A spring brake on a motor shaft has a steel disc, 80 mm across, with one lining on each face, and springs squeeze the pair between a fixed shield and an armature with 273 N when new and 265 N when worn. The two linings together must hold at least 4.4 Nm, dry, and the brake can be reset for 1.9 mm of wear in all. Shield and armature are flat and have 35 mm bores, while the heads of the spacing sleeves come to within 41.7 mm of the axis, and the washers on the hand release's two pull screws, level with the armature's lining, to within 41 mm. Yearly need: 20,000.

With the spring force fixed, the torque depends on friction and radius. A phenolic friction compound gives at least 0.28 against steel and iron.

The lining goes out to the disc's edge at 80 mm, 1 mm clear of the pull screws' washers and 1.7 mm clear of the sleeves' heads, and its bore is 56 mm. That puts the effective radius at 34.4 mm, and two faces hold 2 x 0.28 x 273 x 0.0344 = 5.3 Nm new and 5.1 Nm worn. Carried in to a 36 mm bore, the ring would have more area but a radius of only 30.4 mm, and would lose 12% of the torque.

The area of 2,560 mm² keeps the pressure at 273 / 2,560 = 0.11 MPa, which is gentle on the surface.

At 3 mm thick, each lining can give up its half of the 1.9 mm and still have about 2 mm left. The plain flat ring is compression moulded, and both sides of the disc use the same piece.

CAD program (OpenSCAD, mm):

```openscad
// Brake lining.

$fn = 128;

LINING = [56, 80, 3];  // inner diameter, outer diameter, length

eps = 0.01;

module tube(inner, outer, length) {
    difference() {
        cylinder(d = outer, h = length);
        translate([0, 0, -eps])
            cylinder(d = inner, h = length + 2 * eps);
    }
}

tube(LINING[0], LINING[1], LINING[2]);
```
